Four finned heat sinks stand side by side in a UPS's power drawer. One bulkhead design should hold either end of the row and pass cooling air only between the fins; 1,600 a year.

Dimensions in mm, from the row's middle and the drawer's floor. The sinks are 100 wide, at x ±51 and ±153. Their tops lie at 105, the bases are 16 thick, and the fins end at 2. Each end face has two M5 threads, 12 either side of the sink's middle, at 97. The floor has M5 threads at x 0 and ±102, 14 beyond the sinks' ends.

A baffle above the front ends takes M4 screws at x ±102, height 113.

Free room: 435 wide, 28 beyond the sinks' ends. Bars at 400 V cross at 135 and need 5.5 of air. The loaded sinks weigh 12 kg; about 275 m³/h flows through.

The bulkhead is a plate with four windows and a foot, laser-cut from 2 mm galvanised steel, folded and tapped. The same piece is turned round for the other end of the row, where its baffle threads stay empty.

Each window is 90 × 77 mm. It ends level with the underside of the sink's base, and the plate covers 5 mm at each side, so air can't slip between neighbouring sinks. Four windows give 0.0277 m², and 275 m³/h passes at 0.0764 / 0.0277 = 2.8 m/s, before the fins' own thickness is taken off.

At the drawer's sides a plate as narrow as its foot would let air past the fins: 426 mm in a room of 435 leaves a slit of 4.5 mm at each side, together 0.0011 m² or 4% of the windows. So the plate is 433 mm wide from 6 mm above the floor upward, which leaves 1 mm at each side; the foot is 426 mm wide, clear of the bends at the floor's edges. The gaps that remain, beside plate and foot, come to 0.0003 m² or 1% of the windows.

The 24 mm foot points away from the sinks, because under the fins there are only 2 mm. It stays within the 28 mm available.

The plate is 120 mm high. That takes in the baffle's threads at 113 mm and leaves 15 mm to the live bars. Eight screws share half of 12 kg: 59 / 8 = 7 N each.

The part in OpenSCAD (millimetres):

```openscad
// Sink bulkhead.

$fn = 96;

SHEET_T = 2;
LIP = 24;  // usual flange
LIP_HOLE = 14;  // its holes from the outer face
CLEAR_M5 = 5.5;  // clearance hole
POWER_Z = 1084;
CAP_POST = 6;  // height of the capacitors' terminals
SINK_BASE = 16;
SINK_PITCH = 102;
SINK_WINDOW = 90;
SINK_SILL = 12;
SINK_X = [for (k = [0:3]) (k - 1.5) * SINK_PITCH];
SINK_SCREW_X = 12;
BULKHEAD_W = 433;  // leaves 1 at each side of the drawer
BULKHEAD_FOOT_W = 426;  // clear of the bends at the floor's edges
BULKHEAD_STEP = 6;  // height at which the plate widens
BULKHEAD_SCREW_X = [-102, 0, 102];
BULKHEAD_H = 120;
BAFFLE_SCREW_Z = 113;
MODULE = [34, 94, 30];
CAN_H = 143;
CAN_SHEET = 1;
LINK_Z = POWER_Z + SHEET_T + CAN_SHEET + CAN_H + CAP_POST;  // the link plates lie on the cans
LEG_DROP = 15;
LEG_Z = LINK_Z - LEG_DROP;
SINK_TOP = LEG_Z - MODULE[2] - POWER_Z - SHEET_T;  // above the floor that carries it
eps = 0.01;

// Points of an arc about the centre of the bend.
function bend(r, from, to) =
    let (n = $fn / 4)
    [for (i = [0:n])
        let (a = from + (to - from) * i / n)
        [-2 * SHEET_T + r * cos(a), 2 * SHEET_T + r * sin(a)]];

// Hole through the upright sheet.
module drill_front(x, z, d) {
    translate([x, eps, z])
        rotate([90, 0, 0])
            cylinder(d = d, h = SHEET_T + 2 * eps);
}

// Hole through the flange.
module drill_flange(x, y, d) {
    translate([x, y, -eps])
        cylinder(d = d, h = SHEET_T + 2 * eps);
}

// Upright sheet with a flange along its lower edge.
module folded_sheet(wide, high) {
    rotate([90, 0, 90])
        linear_extrude(height = wide, center = true)
            polygon(concat(
                [[-SHEET_T, high], [0, high]],
                bend(2 * SHEET_T, 0, -90),
                [[-LIP, 0], [-LIP, SHEET_T]],
                bend(SHEET_T, -90, 0)
            ));
}

// Carries sinks by their ends, and leads the air between their fins.
// Origin: its lower edge, on the side of the sinks.
module sink_wall(wide, high, sinks, screws) {
    difference() {
        folded_sheet(wide, high);
        for (x = sinks) {
            translate([x - SINK_WINDOW / 2, -SHEET_T - eps, SINK_SILL])
                cube([SINK_WINDOW, SHEET_T + 2 * eps, SINK_TOP - SINK_BASE - SINK_SILL]);
            for (dx = [-SINK_SCREW_X, SINK_SCREW_X])
                drill_front(x + dx, SINK_TOP - SINK_BASE / 2, CLEAR_M5);
        }
        for (x = screws)
            drill_flange(x, -LIP_HOLE, CLEAR_M5);
    }
}

difference() {
    sink_wall(BULKHEAD_W, BULKHEAD_H, SINK_X, BULKHEAD_SCREW_X);
    for (x = [-SINK_PITCH, SINK_PITCH])
        drill_front(x, BAFFLE_SCREW_Z, 4);  // tapped M4
    for (x = [-BULKHEAD_W / 2 - eps, BULKHEAD_FOOT_W / 2])  // narrows the foot
        translate([x, -LIP - eps, -eps])
            cube([(BULKHEAD_W - BULKHEAD_FOOT_W) / 2 + eps, LIP + 2 * eps, BULKHEAD_STEP + eps]);
}
```
